A car's 2.8 mm earth pin must find a socket in our charging plug, joined to a 10 mm² flexible core. It carries heavy current only in a fault, but is also the return for the pilot and latch-switch signals, some milliamps whenever a car is plugged in. It has to work after years of daily plugging outdoors.

Along the axis, z = 0 is the plug's shoulder and the car is toward -z. The socket has play in a plastic chamber that starts at z -29.5, 5.25 across there and 5.9 at z 0. A seat 8.2 across follows from z 4.3 to 6.3, and a retainer plate with a 6.9 hole closes it behind. A bought crown spring, 3.6 outside and 10 long, grips the pin and presses into the socket's mouth. Behind the plate the core is crimped, the latch switch's AWG24 return lead is soldered to the side of the barrel, and resin covers everything up to z 27. One per charger, 3,000 a year.

Round, slender and drilled from both ends, this is a lathe part. C360 brass turns cleanly, and 5 µm of silver keeps the contact resistance low outdoors.

The front is 4.8 across for 12 mm, then 5.2, so it goes into its chamber with play. It doesn't float there once the resin has set round the barrel: the spring's leaves take up a pin that is slightly off, within the 0.1 mm that the 3 mm bore leaves all round it, and beyond that the front has to bend. An 8 mm collar from z 4.3 to 6.3 takes the push and pull of mating: it is too large for the retainer's 6.9 hole.

The pin's bore is 3 across and 27 deep, ending at z -2.5. The first 10 mm are opened to 3.6 for the spring, with a small lead-in. The wall there is 0.6, with 7.9 mm² of brass, and 0.4 at the lead-in's edge.

The crimp barrel is 6.2 outside, so it passes the retainer. Its 4.5 bore is 9 deep for the 10 mm² core, and it ends at z 18.3, well under the resin. C360 is too hard to crimp as it comes from the bar: the barrel's 0.85 wall can crack, and the car would lose its earth. So an induction coil anneals the last 9 mm at 500 to 600 °C, and the scale is pickled off before the part is silvered; the front stays hard for the spring. The model below has only the part's shape, so a comment at the barrel's bore calls for this anneal.

The part in FreeCAD (millimetres):

```python
"""CCS earth contact."""

import FreeCAD as App
import Part
from FreeCAD import Vector

J1772_L = 33.5
NOSE_BACK = 6.3
COLLAR_Z = 4.3
EARTH_BARREL = (6.2, 4.5, 12)
EARTH_SOCKET = (4.8, 3, 27)
EARTH_CROWN = (3.6, 2.4, 10)
SOCKET_TIP = 4 - J1772_L
EARTH_BODY = 5.2
EARTH_COLLAR = 8


def pegs(d, start, end):
    """A cylinder about Z, from one height to another."""
    return Part.makeCylinder(d / 2, end - start, Vector(0, 0, start))


def cones(d0, d1, z0, z1):
    """A cone about Z: d0 across at z0, d1 at the higher z1."""
    return Part.makeCone(d0 / 2, d1 / 2, z1 - z0, Vector(0, 0, z0))


def turned(points):
    """A profile of (radius, z), turned about Z."""
    corners = [Vector(r, 0, z) for r, z in points]
    outline = Part.makePolygon(corners + corners[:1])
    return Part.Face(outline).revolve(Vector(0, 0, 0), Vector(0, 0, 1), 360)


def shoulders(start, *steps):
    """A turned profile from its first (diameter, z); at each step's z it grows to that diameter."""
    points = [(start[0] / 2, start[1])]
    for d, z in steps:
        points += [(points[-1][0], z), (d / 2, z)]
    return points


CCS_EARTH_PROFILE = shoulders((EARTH_SOCKET[0], SOCKET_TIP), (EARTH_BODY, SOCKET_TIP + EARTH_CROWN[2] + 2), (EARTH_COLLAR, COLLAR_Z))
front = CCS_EARTH_PROFILE
barrel = EARTH_BARREL
socket = EARTH_SOCKET
crown = EARTH_CROWN

outside, bore, length = barrel
end = NOSE_BACK + length
piece = turned([(0, front[0][1]), *front, (front[-1][0], NOSE_BACK), (outside / 2, NOSE_BACK), (outside / 2, end), (0, end)])
piece = piece.cut(pegs(bore, NOSE_BACK + 3, end))  # anneal the barrel over this length before silvering, so that it can be crimped
piece = piece.cut(pegs(socket[1], SOCKET_TIP, SOCKET_TIP + socket[2]))
piece = piece.cut(pegs(crown[0], SOCKET_TIP, SOCKET_TIP + crown[2]))
piece = piece.cut(cones(crown[0] + 0.4, crown[0], SOCKET_TIP, SOCKET_TIP + 0.2))

result = piece.removeSplitter()
Part.show(result)
```
